This part holds a lift motor on the end of a drone's arm. Origin on the tube's axis under the rotor; x outward, z up, mm.

- Tube: carbon, 50 outside. A metal insert in its end reaches x 40.4 and has M4 threads on both sides, 10 and 32 from there.
- Motor: stands at z 30, on a 44 pilot 2 long, with M5 threads at (±18, ±35) for screws from below.
- Lamp: a board 44.4 across and 1.6 thick lies on the tube's end. Its lens closes the face at x 42, with a tab 28 wide down to z -37, and M3 screws at y ±8, z -32.
- Motor leads rise at x -47.5; stay outside x -45.
- Loads: 370 N of lift, 17.5 N m about the rotor's axis.
- Rain, vibration; 600 a year.

Carbon tube dislikes point loads, so the mount grips it over 80 mm. I mill it from 6061 as a clamp with a 50.1 mm bore, slit 1.5 mm wide below and drawn together by two M4 screws. Four more M4 screws enter the insert, so the motor can't turn or slide if the grip slackens.

A lip 1.6 mm thick at the outer end stops the tube. Its 47 mm opening leaves 1.3 mm round the lamp board.

The motor plate is 7 mm thick and 86 mm wide. The body below is only 58 mm wide, so the M5 heads at y ±35 stand beside it, where a key reaches them. The pilot recess is 2.5 mm deep and leaves about 2.4 mm over the tube, the thinnest place on top.

The side walls are 4 mm. Flutes 1.5 mm deep take off some weight, and they are spaced so that the M4 heads lie on full wall. The foot runs down to z -37 to back the lens's tab.

The part in build123d (millimetres):

```python
"""Motor mount. A slit clamp round the tube's end with a plate for the motor."""

from build123d import *

SINK = {4: 8, 6: 11}  # counterbores
PITCH = {3: 0.5, 4: 0.7, 5: 0.8, 6: 1, 8: 1.25}
TAP_DRILL = {3: 2.5, 4: 3.3, 5: 4.2, 6: 5, 8: 6.8}
CLEAR = {3: 3.4, 4: 4.5, 5: 5.5, 6: 6.6, 8: 9}
LEAD_IN = 0.5
SLIT = 1.5
TUBE_D = 50
INSERT_SCREWS = [10, 32]
MOUNT_X, MOUNT_W, MOUNT_TOP, MOUNT_PLATE, MOUNT_SPAN, MOUNT_BOTTOM, MOUNT_FOOT = 42, 58, 30, 7, 86, -37, 42
MOUNT_SCREW_X, MOUNT_SCREW_Z, MOTOR_FOOT, MOTOR_PILOT = 24, -31, (36, 70), 44
MOUNT_BORE, MOUNT_LIP, LIP_BORE = TUBE_D + 0.1, 1.6, 47  # the tube slides in up to the lip
FLUTE_X, FLUTE_W, FLUTE_DEPTH, FLUTE_TOP = [-26, -4, 19.4], 12, 1.5, 17
LENS_SCREW = (8, -32)
DOWN = (Align.CENTER, Align.CENTER, Align.MAX)


def facing(at, way):
    """A place whose z points that way."""
    return Plane(origin=at, z_dir=way).location


def tapped(size, depth):
    """A blind tapped hole at each current location; the drill runs on for three pitches."""
    Cylinder(size / 2, depth, align=DOWN, mode=Mode.SUBTRACT)
    Cylinder(TAP_DRILL[size] / 2, depth + 3 * PITCH[size], align=DOWN, mode=Mode.SUBTRACT)


def bored(diameter, depth, lead_in=0):
    """A plain hole at each current location, with a chamfered mouth if it takes a fit."""
    Cylinder(diameter / 2, depth, align=DOWN, mode=Mode.SUBTRACT)
    if lead_in:
        Cone(diameter / 2, diameter / 2 + lead_in, lead_in, align=DOWN, mode=Mode.SUBTRACT)


def both_sides(half):
    """The outline whose right half these points are, anticlockwise."""
    return [*half, *((-x, y) for x, y in reversed(half))]


def outline(points, radius=0):
    """A polygon with rounded corners; one radius, or one for each corner."""
    radii = radius if isinstance(radius, list) else [radius] * len(points)
    if sum(a[0] * b[1] - b[0] * a[1] for a, b in zip(points, [*points[1:], points[0]])) < 0:
        points, radii = points[::-1], radii[::-1]
    with BuildSketch() as shape:
        Polygon(*points, align=None)
        for point, r in zip(points, radii):
            if r:
                fillet(shape.vertices().sort_by_distance((*point, 0))[0], r)
    return shape.sketch


MOTOR_SCREWS = [(a * MOTOR_FOOT[0] / 2, b * MOTOR_FOOT[1] / 2) for a in (1, -1) for b in (1, -1)]
LENS_SCREWS = both_sides([LENS_SCREW])

under = MOUNT_TOP - MOUNT_PLATE
with BuildPart() as mount:
    with BuildSketch(Plane.YZ):
        add(outline(both_sides([(MOUNT_FOOT / 2, MOUNT_BOTTOM), (MOUNT_FOOT / 2, -21), (MOUNT_W / 2, -12), (MOUNT_W / 2, under)]), [2, 6.5, 8, 0, 0, 8, 6.5, 2]))
    extrude(amount=MOUNT_X, both=True)
    with BuildSketch(Plane.XY.offset(under)):
        RectangleRounded(2 * MOUNT_X, MOUNT_SPAN, 12)
    extrude(amount=MOUNT_PLATE)
    with Locations(Plane.YZ.offset(MOUNT_X)):
        bored(LIP_BORE, MOUNT_LIP)
        with Locations(*LENS_SCREWS):
            tapped(3, 8)
    with Locations(facing((-MOUNT_X, 0, 0), (-1, 0, 0))):
        bored(MOUNT_BORE, 2 * MOUNT_X - MOUNT_LIP, 2 * LEAD_IN)
    for side in (1, -1):
        with BuildSketch(Plane.XZ.offset(side * MOUNT_W / 2)):
            with Locations(*((x, (FLUTE_TOP + MOUNT_BOTTOM) / 2) for x in FLUTE_X)):
                SlotOverall(FLUTE_TOP - MOUNT_BOTTOM, FLUTE_W, rotation=90)
        extrude(amount=FLUTE_DEPTH, both=True, mode=Mode.SUBTRACT)
    Box(2 * MOUNT_X, SLIT, -MOUNT_BOTTOM, align=DOWN, mode=Mode.SUBTRACT)
    with Locations((0, 0, MOUNT_TOP)):
        bored(MOTOR_PILOT, 2.5, LEAD_IN)
        with Locations(*MOTOR_SCREWS):
            bored(CLEAR[5], MOUNT_PLATE)
    with Locations(*(facing((x, MOUNT_FOOT / 2, MOUNT_SCREW_Z), (0, 1, 0)) for x in (-MOUNT_SCREW_X, MOUNT_SCREW_X))):
        bored(SINK[4], 8)
        bored(CLEAR[4], MOUNT_FOOT / 2)
    with Locations(*(facing((x, 0, MOUNT_SCREW_Z), (0, 1, 0)) for x in (-MOUNT_SCREW_X, MOUNT_SCREW_X))):
        tapped(4, 14)
    with Locations(*(facing((MOUNT_X - MOUNT_LIP - x, side * MOUNT_W / 2, 0), (0, side, 0)) for x in INSERT_SCREWS for side in (1, -1))):
        bored(CLEAR[4], MOUNT_W / 2)

result = mount.part
```
